The front of a breaker's electronic trip unit, above its service cover.
- Datum: the unit's middle line (x = 0) and the seam to the service cover (z = 0, up). Depths run back from the front plane.
- The surrounding cover's opening is 53.4 wide and ends at z = 149. The unit's case has its rim at depth 2.5.
- Circuit board: front face at depth 8. It is held from behind with 2.9 mm thread-forming screws at z = 39 and 131, x = 0.
- Display: x = −19.5 to 12, z = 82 to 94.5. Its dark red acrylic lens, 2 mm thick, has this size too and is bonded into the window.
- Six 7 mm square keys: x = 0 and ±16.7, z = 9.5 and 21.5. One key 7 × 3.5 at x = 16, z = 74.3.
- 14 lamps, 2 mm: three at x = 15.8, z = 81.5, 88 and 94.5; five from x = −15.6 at 5.8 pitch, z = 75; six from x = −17 at 6.8 pitch, z = 61. Each shines through a clear rod, 1.95 mm across, that stands in its hole; one web behind the plate joins all 14 rods.
- Finger pressure, indoors, flame-retardant; 3,000 a year.

This is the face that the operator reads and presses, with 22 openings in exact places. One moulding gives them all at once, so it is injection-moulded in flame-retardant PC-ABS, face down in a textured cavity.

- **Plate:** 52.4 mm wide and 2.5 mm thick, it fills the depth in front of the case's rim and leaves 0.5 mm to the cover on each side.
- **Bosses:** two, 6 mm across, reach back to the board at z = 39 and 131. The screws that come through the board bite into them, so they hold board and fascia together, and none shows in front. The 2.3 mm pilot holes stop 1.2 mm under the visible face.
- **Openings:** 0.4 mm larger than the keys, so that these move freely. Mouldings vary by about 0.1 mm, so the lens would jam in a window of its own size, and the 14 joined rods in holes only 0.05 mm wider than they are. The window is therefore 31.8 × 12.8 mm, which leaves 0.15 mm round the lens for the adhesive, and the lamps' holes are 2.3 mm, 0.35 mm wider than the rods.
- **Front:** a shallow field, 0.5 mm deep, lies inside a raised border.

The part in CadQuery (millimetres):

```python
"""Trip unit fascia. x = 0 is the unit's middle line; the seam to the service cover is at z = 65, the front plane at y = -38, and depths run along +y."""

import cadquery as cq

DRAFT = 0.5
WALL = 2.5
PILOT = {2.9: 2.3, 3.5: 2.8}  # for thread-forming screws
TRIP_HALF = 26.2
TRIP_Z = (31.5, 213.5)
TRIP_Y = (-38, 15)
TRIP_SEAM = 65
DISPLAY = (-19.5, 12, 147, 159.5)  # from the unit's middle
KEYS = [(u, z) for z in (86.5, 74.5) for u in (-16.7, 0, 16.7)]
KEY_W, LAMP_D, SCROLL_KEY = 7, 2, (12.5, 19.5, 137.5, 141)
LAMPS = [(15.8, z) for z in (146.5, 153, 159.5)] + [(-15.6 + 5.8 * k, 140) for k in range(5)] + [(-17 + 6.8 * k, 126) for k in range(6)]
BOARD_Y = -30
BOARD_SCREWS = [(0, 104), (0, 196)]


def grown(box, by):
    return box[0] - by, box[1] + by, box[2] - by, box[3] + by


def slab(box, y0, y1, r):
    """A plate over box (x0, x1, z0, z1) from y0 to y1, its corners rounded by r."""
    u0, u1, v0, v1 = box
    return (
        cq.Workplane("XY")
        .box(u1 - u0, y1 - y0, v1 - v0, centered=False)
        .translate((u0, y0, v0))
        .edges("|Y")
        .fillet(r)
    )


face = TRIP_Y[0]
back = face + WALL
panel = (3.2 - TRIP_HALF, TRIP_HALF - 3.2, TRIP_SEAM + 2.5, TRIP_Z[1] - 3)

plate = slab((-TRIP_HALF, TRIP_HALF, TRIP_SEAM + 0.2, TRIP_Z[1]), face, back, 1)

bosses = (
    cq.Workplane("ZX", origin=(0, back, 0))
    .pushPoints([(z, x) for x, z in BOARD_SCREWS])
    .circle(6 / 2)
    .extrude(BOARD_Y - back, taper=DRAFT)
)
pilots = (
    cq.Workplane("XZ", origin=(0, BOARD_Y, 0))
    .pushPoints(BOARD_SCREWS)
    .circle(PILOT[2.9] / 2)
    .extrude(BOARD_Y - (face + 1.7))
)

keys = (
    cq.Workplane("XZ", origin=(0, back, 0))
    .pushPoints(KEYS)
    .rect(KEY_W + 0.4, KEY_W + 0.4)
    .extrude(WALL)
    .edges("|Y")
    .fillet(1.4)
)
lamps = (
    cq.Workplane("XZ", origin=(0, back, 0))
    .pushPoints(LAMPS)
    .circle((LAMP_D + 0.3) / 2)  # play for the joined rods
    .extrude(WALL)
)

result = (
    plate.union(bosses)
    .cut(pilots)
    .cut(slab(panel, face, face + 0.5, 1.5))
    .cut(slab(grown(DISPLAY, 0.15), face, back, 0.5))  # play for the lens
    .cut(keys)
    .cut(slab(grown(SCROLL_KEY, 0.2), face, back, 1))
    .cut(lamps)
)
```
